Two sensors in the nose of a warehouse robot share one support, which keeps their aim. Datum: the scanner's axis on the base plate's top; x points aft, z up; mm.

- Laser scanner: 58 x 58 case, 280 g, standing upright on the axis; four M3 threads in its underside at (±20, ±20).
- Obstacle sensor: 40 g, looks forward; its back at x -33, its middle at z 47; two M3 screws at y ±37, put in from the front.
- Base plate: M5 threads at (±16, ±42).
- The screws into the base plate must be reachable from above with the scanner in place.
- Shocks from floor joints, taken as 5 g.
- Dry, dusty halls; 300 pieces a year.

One L of 2 mm DC01 sheet, laser-cut and bent once, holds both sensors in a fixed relation. The loads are small: at 5 g the scanner pulls with 14 N and the obstacle sensor with 2 N.

The scanner's screws come from below, so their heads must vanish into the sheet. The countersink for an M3 screw takes 1.7 mm of the 2. The inside bend radius is 2 mm and ends at x -29, exactly where the scanner's case begins.

The sheet is 102 mm wide. This puts the M5 heads almost 9 mm outside the scanner's case, free for a key from above, with 9 mm from hole centre to edge. The upright rises to z 57, 10 mm above the sensor's screws. Those screws go into self-clinching nuts, because 2 mm of sheet gives an M3 thread only four turns.

CAD program (CadQuery, mm):

```python
"""Scanner bracket. The scanner stands on it, and its upright carries the obstacle sensor."""

import cadquery as cq

CLEAR = {3: 3.4, 4: 4.5, 5: 5.5, 6: 6.6, 8: 9, 10: 11, 12: 13.5}  # ISO 273 medium
SINK = 2.24  # ISO 10642 head, in diameters
CLINCH = {3: (4.2, 6.3, 1.5), 4: (5.4, 7.9, 2)}  # self-clinching nuts: hole, body and its height


def square(half_x, half_y, x=0, y=0):
    return [(x + i * half_x, y + j * half_y) for i in (-1, 1) for j in (-1, 1)]


WINDOW_Z = 81
BASE_LOW, BASE_T = 19, 15
BASE_TOP = BASE_LOW + BASE_T
SCANNER_BODY = 58
SCANNER_SCREWS = square(20, 20)
BRACKET_T, BRACKET_R = 2, 2
SCANNER_FEET, SIGHT_SCREWS = square(16, 42), (-37, 37)

SIGHT_X = -SCANNER_BODY / 2 - BRACKET_R - BRACKET_T
SIGHT_Z = WINDOW_Z - BASE_TOP

bracket = (
    cq.Workplane("XZ")
    .polyline([
        (SIGHT_X, 0),
        (SCANNER_BODY / 2, 0),
        (SCANNER_BODY / 2, BRACKET_T),
        (SIGHT_X + BRACKET_T, BRACKET_T),
        (SIGHT_X + BRACKET_T, SIGHT_Z + 10),
        (SIGHT_X, SIGHT_Z + 10),
    ])
    .close()
    .extrude(51, both=True)
    .edges(cq.selectors.NearestToPointSelector((SIGHT_X, 0, 0)))
    .fillet(BRACKET_R + BRACKET_T)
    .edges(cq.selectors.NearestToPointSelector((SIGHT_X + BRACKET_T, 0, BRACKET_T)))
    .fillet(BRACKET_R)
)
bracket = (
    bracket.faces("<Z").workplane(origin=(0, 0, 0))
    .pushPoints(SCANNER_FEET)
    .hole(CLEAR[5])
)
bracket = (
    bracket.faces("<Z").workplane(origin=(0, 0, 0))
    .pushPoints(SCANNER_SCREWS)
    .cskHole(CLEAR[3], SINK * 3, 90)
)
bracket = (
    bracket.faces("<X").workplane(origin=(SIGHT_X, 0, SIGHT_Z))
    .pushPoints([(y, 0) for y in SIGHT_SCREWS])
    .hole(CLINCH[3][0], 4)
)

result = bracket
```
